- Job: the foot of a desktop robot arm. It carries the controller board and four legs that hold the arm's deck.
- Datum: centre of the top face, x forward, y left.
- Legs: M3 studs, 6 mm long, on a 77 mm radius at 45, 135, 225 and 315 degrees.
- Board: M3 studs, 6 mm long, at (62.2, -15.9), (45.6, 8.6), (-17.4, -0.3) and (-24.5, -26.3). Its underside lies 6 mm above the top.
- The leg at 315 degrees, a 4.7 mm hexagon, passes through the board, which needs support round it.
- Load: the loaded arm, base included, weighs 13.2 N, and its centre of gravity can lie 73 mm off the axis. It must not tip.
- It stands free on a desk, or is screwed down with M4 screws.
- Room: 240 mm diameter.
- Indoors, handled by pupils; 2,000 a year.

The footing must reach well beyond 73 mm, so I stand the base on a 105 mm radius, which leaves 32 mm. Milled from solid it would start as a 3.5 kg disc, so it is die-cast in A380 and painted black.

The shape is a drum open below, 31 mm high to the top face, with 2.5 mm walls and drafted sides. The drum's foot has a radius of 88 mm. 48 tapered fins and eight lugs carry the footing out to 105 mm without a thick section. Four lugs have 4.5 mm holes for the M4 screws.

A ring and eight radial ribs, 5 mm deep, stiffen the top from below. The studs need more thread than a 2.5 mm wall gives, so eight bosses make each tapped hole 8 mm deep. A 6 mm high collar round the leg at 315 degrees supports the board there, and the leg passes through its middle.

The part in build123d (millimetres):

```python
"""Base. z = 0 is the underside, on the desk; the brief's datum, the top face, lies at z = 31."""

import math
from build123d import *

m3 = 3
base_r, base_h, base_wall = 105, 31, 2.5
drum_foot_r, drum_top_r, lip_h, lip_edge = 88, 86, 1, 0.6
fin_count, fin_root_t, fin_tip_t, fin_edge_r = 48, 2.6, 1.6, 0.6
fin_h, fin_step_h, fin_step_in, fin_step_out = 27.5, 18, 97, 101.5
lug_count, lug_h, lug_hole_r, lug_hole_d = 8, 5, 97.5, 4.5
lug_boss_d, lug_boss_h, lug_boss_hole_d = 7, 15, 3
mark_count, mark_r, mark_d, mark_depth = 8, 76, 8, 0.3
post_d, post_l = 6.5, 8  # tapped bosses under the top
rib_count, rib_t, rib_h, rib_ring_r, rib_root_r = 8, 2, 5, 28, 1
pillar_r = 77
board_spacer_l = 6
riser_hole_d, collar_d = 6.2, 10.5  # one leg passes through the board, whose tab rests on a collar round it
board_angle = -37
board_hole_r = 45
board_z = base_h + board_spacer_l
board_posts = [(28, 35.5), (0, board_hole_r), (-board_hole_r, 0), (-35, -25)]
ON_BASE = (Align.CENTER, Align.CENTER, Align.MIN)
UNDER = (Align.CENTER, Align.CENTER, Align.MAX)


def polar(r, angle):
    return (r * math.cos(math.radians(angle)), r * math.sin(math.radians(angle)))


pillars = [polar(pillar_r, -45 + 90 * k) for k in range(4)]
board = Pos(*pillars[0], board_z) * Rot(0, 0, board_angle) * Pos(-board_hole_r, 0, 0)
board_seats = [tuple((board * Pos(*p)).position)[:2] for p in board_posts]


def base_fin():
    with BuildPart() as fin:
        with BuildSketch(Plane.XZ):
            with BuildLine():
                Polyline((drum_top_r, fin_h), (drum_top_r - 1, fin_h), (drum_foot_r - 1, 0), (base_r, 0))
                ThreePointArc((base_r, 0), (base_r - 1.2, fin_step_h / 2), (fin_step_out, fin_step_h))
                Line((fin_step_out, fin_step_h), (fin_step_in, fin_step_h))
                RadiusArc((fin_step_in, fin_step_h), (drum_top_r, fin_h), -15)
            make_face()
        extrude(amount=fin_root_t, both=True)
        with BuildSketch(Plane.YZ):
            Polygon((-fin_root_t / 2, 0), (fin_root_t / 2, 0), (fin_tip_t / 2, fin_h + 0.5), (-fin_tip_t / 2, fin_h + 0.5), align=None)
        extrude(amount=base_r + 1, mode=Mode.INTERSECT)
        fillet([e for e in fin.edges() if e.center().X > drum_foot_r and e.center().Z > 1 and abs(e.center().Y) > 0.5], fin_edge_r)
    return fin.part


def base_outside():
    """The drum with its lip, fins, lugs, the round marks in its top and the collar under the board's tab."""
    half_pitch = 180 / fin_count
    lug_half_w = base_r * math.tan(math.radians(half_pitch))
    fin = base_fin()
    with BuildPart() as outside:
        with BuildSketch(Plane.XZ) as drum:
            Polygon((0, 0), (drum_foot_r, 0), (drum_top_r, base_h + lip_h), (drum_top_r - 2.2, base_h + lip_h), (drum_top_r - 3, base_h), (0, base_h), align=None)
            chamfer(drum.vertices().group_by(Axis.Y)[-1].sort_by(Axis.X)[-1], lip_edge)
        revolve(axis=Axis.Z)
        with PolarLocations(0, fin_count, start_angle=half_pitch):
            add(fin)
        with BuildSketch():
            with PolarLocations(0, lug_count):
                Polygon(polar(drum_top_r, -half_pitch), (base_r, -lug_half_w), (base_r, lug_half_w), polar(drum_top_r, half_pitch), align=None)
        extrude(amount=lug_h, taper=0.6)
        with PolarLocations(lug_hole_r, 4):
            Cone(lug_hole_d / 2, lug_hole_d / 2 + 0.35, lug_h, align=ON_BASE, mode=Mode.SUBTRACT)
        with PolarLocations(lug_hole_r, 4, start_angle=45):
            Cone(lug_boss_d / 2 + 0.2, lug_boss_d / 2 - 0.2, lug_boss_h, align=ON_BASE)
            with Locations((0, 0, lug_boss_h)):
                Cone(lug_boss_hole_d / 2 - 0.2, lug_boss_hole_d / 2 + 0.25, 8, align=UNDER, mode=Mode.SUBTRACT)
        with Locations((0, 0, base_h)), PolarLocations(mark_r, mark_count, start_angle=180 / mark_count):
            Cone(mark_d / 2 - mark_depth, mark_d / 2, mark_depth, align=UNDER, mode=Mode.SUBTRACT)
        with Locations((*pillars[0], base_h)):
            Cone(collar_d / 2 + 0.25, collar_d / 2, board_spacer_l, align=ON_BASE)
            Cone(riser_hole_d / 2 - 0.1, riser_hole_d / 2 + 0.3, board_spacer_l, align=ON_BASE, mode=Mode.SUBTRACT)
    return outside.part


def rib_section():
    """Hangs from y = 0, blended at its root."""
    with BuildSketch() as section:
        Trapezoid(rib_t, rib_h, 87, align=(Align.CENTER, Align.MIN), rotation=180)
        Rectangle(3 * rib_t, 1, align=(Align.CENTER, Align.MIN))
        fillet([v for v in section.vertices() if abs(v.Y) < 0.5 and abs(v.X) < rib_t], rib_root_r)
    return section.sketch


def base_room():
    """The hollow under the top, round its ribs and bosses."""
    ceiling, rib = base_h - base_wall, rib_section()
    with BuildPart() as room:
        Cone(drum_foot_r - base_wall, drum_top_r - base_wall + 0.2, ceiling, align=ON_BASE)
        fillet(room.edges().sort_by(Axis.Z)[-1], 1.5)
        with BuildSketch(Plane.XZ):
            with Locations((rib_ring_r, ceiling)):
                add(rib)
        revolve(axis=Axis.Z, mode=Mode.SUBTRACT)
        for k in range(rib_count):
            with BuildSketch(Plane.XZ.rotated((0, 0, 360 * (k + 0.5) / rib_count)).offset(rib_ring_r)):
                with Locations((0, ceiling)):
                    add(rib)
            extrude(amount=drum_foot_r - rib_ring_r, mode=Mode.SUBTRACT)
        with Locations(*[(*p, base_h - post_l) for p in pillars + board_seats]):
            Cone(post_d / 2 - 0.3, post_d / 2, post_l - base_wall, align=ON_BASE, mode=Mode.SUBTRACT)
    return room.part


outside, room = base_outside(), base_room()
with BuildPart() as base:
    add(outside)
    add(room, mode=Mode.SUBTRACT)
    with Locations(*[(*p, base_h) for p in pillars + board_seats]):
        Hole(m3 / 2, post_l + 1)

result = base.part
```
